On a rover, a two-wheel bogie hangs below a straight arm on a 12 mm pin. The pin is held at both ends, and this is the part that holds an end. Four per rover makes 160 a year.

With the pin's axis as datum and x along the arm, the arm's centreline runs 50 mm above. The arm is 20 mm high and has a slot for M5 nuts along the middle of its side. The slot accepts at most 5 mm of screw beyond the arm's face. A 6 mm packing plate lies between the arm and your part, with 5.5 mm holes on the arm's centreline at x = ±15 and ±45.

When the bogie reaches the end of its swing, each part sees up to 1.8 kN at the pin, downward and up to 39° off square to the arm. In a skidding turn it sees about 0.9 kN up or down, and 105 N sideways along the pin. The pin's head, 20 mm across, or its M10 nut bears on the outside. Mud and rain are normal.

I take 8 mm 6061-T6 plate. A band 116 mm long lies along the arm, and from it a 44 mm wide stem drops to the pin and ends in a 22 mm radius around it.

A 22 × 16 mm window in the stem saves a little mass and leaves 11 mm on each side. At the end of the swing, half of 1.8 kN × sin 39° bends each side over 8 mm with 28 MPa, and the rest of the load adds about 22. In a turn, 105 N × 36 mm gives 16.

The four screws need care. Through 8 mm of plate and 6 of packing, an M5×16 would reach only 2 mm past the arm's face, too little for the nut. Counterbores 3 mm deep leave 5 mm under the heads, so the screw reaches exactly the 5 mm allowed.

The outline is laser-cut. Screw holes, counterbores and the reamed pin hole follow in one set-up, so they stay in position to each other.

The part in FreeCAD (millimetres):

```python
"""Hanger. About the pin's axis, x along the arm; z = 0 lies on the packing plate."""

import FreeCAD as App
import Part
from FreeCAD import Vector

CLEAR = {2.5: 2.7, 3: 3.4, 4: 4.5, 5: 5.5, 6: 6.6, 8: 9}  # clearance holes, ISO 273
PROFILE = 20
HANGER_DROP = 50
HANGER = 8
HANGER_WELL = (9.5, 3)
HANGER_BAND, HANGER_STEM, HANGER_SCREWS, HANGER_WINDOW = 58, 22, (-45, -15, 15, 45), (22, 16, 28)
BOGIE_BEARING = (12, 28, 8)  # 6001-2RS


def upright(shape):
    """The edges of the shape that run along z."""
    return [e for e in shape.Edges if e.BoundBox.ZLength > HANGER / 2]


HANGER_HOLES = [(x, HANGER_DROP) for x in HANGER_SCREWS]

wide, high, at = HANGER_WINDOW
low = HANGER_DROP - (PROFILE + 4) / 2
top = HANGER_DROP + (PROFILE + 4) / 2
sides = Part.makePolygon([
    Vector(HANGER_STEM, 0, 0),
    Vector(HANGER_STEM, low, 0),
    Vector(HANGER_BAND, low, 0),
    Vector(HANGER_BAND, top, 0),
    Vector(-HANGER_BAND, top, 0),
    Vector(-HANGER_BAND, low, 0),
    Vector(-HANGER_STEM, low, 0),
    Vector(-HANGER_STEM, 0, 0),
])
end = Part.Arc(Vector(-HANGER_STEM, 0, 0), Vector(0, -HANGER_STEM, 0), Vector(HANGER_STEM, 0, 0)).toShape()
outline = Part.Wire(sides.Edges + [end])
hanger = Part.Face(outline).extrude(Vector(0, 0, HANGER))
hanger = hanger.makeFillet(4, [e for e in upright(hanger) if e.CenterOfMass.y > 1])

window = Part.makeBox(wide, high, HANGER, Vector(-wide / 2, at - high / 2, 0))
window = window.makeFillet(4, upright(window))
cuts = [window, Part.makeCylinder(BOGIE_BEARING[0] / 2, HANGER)]
for x, y in HANGER_HOLES:
    cuts.append(Part.makeCylinder(CLEAR[5] / 2, HANGER, Vector(x, y, 0)))
    cuts.append(Part.makeCylinder(HANGER_WELL[0] / 2, HANGER_WELL[1], Vector(x, y, HANGER - HANGER_WELL[1])))
for tool in cuts:
    hanger = hanger.cut(tool)

result = hanger
Part.show(result)
```
